- A diffuser for the light band at a robot's waist. It also hides the screws of the side covers, so it must come off without damage and go back.
- It lies in a groove 11 mm deep, with a floor 26 mm high. The floor runs straight for 268 mm, then bends forward round a 34 mm radius to the next lens, whose end lies 13 mm inboard of the straight floor.
- The groove's floor is 3 mm plastic, split at mid-height between two covers, and may be pierced.
- Directly behind that floor stand two 20 mm posts, centred 15 ahead of and 120 behind the robot's middle. The straight part runs from 137 ahead to 131 behind.
- On the floor: lamps 2 mm high and screw heads 2.2 mm high, within 10 mm of mid-height.
- Knocks from trolleys; cleaning cloths.
- One shape for right and left; 4,000 a year.

Because it has to snap in, come out and take knocks, I choose opal polycarbonate.

The section is a shallow channel, 25 mm high and 6 mm deep with 1.6 mm walls. Inside it leaves 4.4 mm, enough for lamps and screw heads. Its face stays 5 mm below the body's surface, so a passing trolley meets the body first. The channel follows the front corner in the same piece.

Three pairs of clips reach through the groove's floor, one of each pair above the seam and one below, so the lens holds on both covers. Each clip is 14 mm wide and hooks 0.6 mm behind the edge of its slot. They stand 120 and 40 ahead of the middle and 95 behind it, clear of the posts. A blade slid in beside the lens frees them.

The piece is symmetrical about mid-height. Turned over, it fits the other side, and one mould makes both.

The model, in CadQuery:

```python
"""Flank lens, drawn in its place on the robot's right side: x = y = 0 is the robot's middle, the front lies toward -y, and mid-height is z = 658."""

import cadquery as cq

WALL = 3
BASE_R = 260
BODY_Z = 356
HALF_W, HALF_D, CORNER_R = 197, 182, 45
WAIST_Z = 658
GROOVE_DEPTH = 11
GROOVE_END = 132
LENS_H, LENS_DEPTH, LENS_WALL, LENS_TAPER = 25, 6, 1.6, 0.2
CLIP_YS, CLIP_W, CLIP_L, CLIP_T, BARB = (-120, -40, 95), 14, 6, 1.2, 0.7
DOOR_X = 171
DOOR_GAP = 2.4
CAP_Z = 964
SIDES = (1, -1)  # above, below mid-height


def block(x0, x1, y0, y1, z0, z1):
    return cq.Workplane("XY", origin=(x0, y0, z0)).box(x1 - x0, y1 - y0, z1 - z0, centered=False)


def square_section(z, depth):
    section = cq.Sketch().rect(2 * (HALF_W - depth), 2 * (HALF_D - depth)).vertices().fillet(CORNER_R - depth).reset()
    return section.moved(cq.Location(cq.Vector(0, 0, z)))


def lens_body(inset):
    """The diffuser's outside, or with an inset its hollow, all round the waist."""
    levels = [(-LENS_H / 2, GROOVE_DEPTH + 1), (LENS_TAPER - LENS_H / 2, GROOVE_DEPTH - LENS_DEPTH + inset)]
    levels = [(z + inset, depth) for z, depth in levels]
    levels += [(-z, depth) for z, depth in reversed(levels)]
    return cq.Workplane("XY").placeSketch(*(square_section(WAIST_Z + z, depth) for z, depth in levels)).loft(ruled=True)


def lens_ring():
    """The diffuser's channel section, all round the waist."""
    core = cq.Workplane("XY").placeSketch(square_section(WAIST_Z, GROOVE_DEPTH)).extrude(LENS_H, both=True)
    return lens_body(0).cut(lens_body(LENS_WALL)).cut(core)


part = lens_ring().intersect(block(DOOR_X + DOOR_GAP, BASE_R, -BASE_R, GROOVE_END - 1, BODY_Z, CAP_Z))

floor, ledge, edge, slope = HALF_W - GROOVE_DEPTH, WALL + 0.2, LENS_H / 2, LENS_TAPER / (LENS_DEPTH + 1)
clip = [(0, edge - slope), (ledge, edge + (ledge - 1) * slope), (ledge, edge + BARB), (ledge + 0.9, edge + BARB - 0.05),
        (CLIP_L, edge - 0.2), (CLIP_L, edge - CLIP_T + 0.2), (0, edge - CLIP_T)]
for y in CLIP_YS:  # clips; a blade beside the lens frees them, and bares the flanks' screws
    taper = (
        cq.Workplane("XY", origin=(floor, y, BODY_Z))
        .polyline([(0, CLIP_W / 2), (-CLIP_L, CLIP_W / 2 - 3), (-CLIP_L, 3 - CLIP_W / 2), (0, -CLIP_W / 2)])
        .close()
        .extrude(CAP_Z - BODY_Z)
    )
    for side in SIDES:
        profile = [(floor - depth, WAIST_Z + side * h) for depth, h in clip]
        part = part.union(cq.Workplane("XZ").polyline(profile).close().extrude(BASE_R, both=True).intersect(taper))

result = part
```
